The user presses this with a thumb to free a walking frame's handle for height adjustment. It sits in a pocket at the back of a plastic collar. Datum: its pivot, a 3 mm cross pin.

- Pressing the top must draw a 6 mm lock pin straight back by at least 3.5 mm. The lock pin's axis is 17 mm below the pivot, and a 2.5 × 12 mm cross pin goes through it level with the pivot's depth.
- A return spring, 6 mm outside and 4.8 mm inside, presses on it 13 mm above the pivot.
- The pocket's floor is 11 mm in front of the pivot, toward the leg. The button should stop against it.
- Room for the face: 55 mm high, 25 mm wide.
- It must be easy to find and press with weak or gloved fingers, in rain and cold.

Quantity: 120,000 a year.

A rocker turns the thumb's push into a pull on the lock pin with one moving part. Tilting 14° draws the pin 17 × tan 14° = 4.2 mm, enough with some to spare.

The button is moulded in PA6-GF30, stiff enough for thin cheeks, and grey so that it can be seen. Its face is 49 mm high and 2.2 mm thick, wider at the top where the thumb goes. Two cheeks, about 2.3 mm thick, stand behind it with 7.2 mm between them for the lock pin.

The lock pin moves straight while the button swings, so the cross pin's distance from the pivot grows from 17 to 17.5 mm. Short slots in the cheeks allow that. The cheeks' upper edges are cut so that they meet the pocket's floor at exactly 14°, which spares the spring and cross pin from acting as the stop. A small peg on the back of the face centres the spring.

CAD program (CadQuery, mm):

```python
"""Button. y points up from the pivot's height; z points at the leg from the outside of the face, so the pivot is at y = 0, z = 8.

LOCK_Z, BUTTON_AT, BUTTON_FACE and BUTTON_SPRING_Z are measured from the middle of the leg's top end.
"""

from math import cos, radians, sin
import cadquery as cq

LEG = (24, 40, 8)
LOCK_Z = -41
COLLAR_T = 4
BUTTON_AT, BUTTON_FACE, BUTTON_TURN, BUTTON_SPRING_Z = (-35, -24), -43, 14, -11


def outline(*corners):
    """A face through corners (x, y, radius)."""
    points = [c[:2] for c in corners]
    sketch = cq.Sketch().polygon(points + points[:1])
    for x, y, radius in corners:
        corner = cq.selectors.NearestToPointSelector((x, y, 0))
        sketch = sketch.reset().vertices(corner).fillet(radius)
    return sketch.reset()


def downward(z):
    """A workplane at height z that looks down, with y kept."""
    return cq.Workplane(cq.Plane(origin=(0, 0, z), xDir=(-1, 0, 0), normal=(0, 0, -1)))


def keyhole():
    """The button's outline about its pivot, seen from behind."""
    return outline(
        (-5.5, -26, 5), (5.5, -26, 5), (7.4, -16, 20), (6.2, 2, 30), (9.2, 16, 8),
        (4, 23, 6), (-4, 23, 6), (-9.2, 16, 8), (-6.2, 2, 30), (-7.4, -16, 20),
    )


COLLAR_BACK = -LEG[1] / 2 - COLLAR_T


def button_gap():
    mouth = COLLAR_BACK - BUTTON_FACE + 1
    return downward(mouth).rect(7.2, 80).extrude(mouth - 2.2, taper=0.6)


pivot, wall = BUTTON_AT[0] - BUTTON_FACE, COLLAR_BACK - BUTTON_FACE
top = pivot + (wall - pivot - 17 * sin(radians(BUTTON_TURN))) / cos(radians(BUTTON_TURN))

plate = (
    downward(2.2)
    .placeSketch(keyhole())
    .extrude(2.2, taper=3)
    .faces("<Z")
    .edges()
    .chamfer(0.8)
)
cheeks = (
    cq.Workplane("ZY")
    .polyline([(2, 19), (top, 17), (wall, -19), (wall, -21), (2, -22.5)])
    .close()
    .moveTo(pivot, 0)
    .circle(1.6)
    .moveTo(pivot, LOCK_Z - BUTTON_AT[1] - 0.25)
    .slot2D(0.8 + 2.7, 2.7, 90)
    .extrude(5.9, both=True)
)
spring_post = (
    cq.Workplane("XY", origin=(0, BUTTON_SPRING_Z - BUTTON_AT[1], 2.2))
    .circle(2)
    .extrude(3, taper=5)
)
button = plate.union(cheeks).cut(button_gap()).union(spring_post)

result = button
```
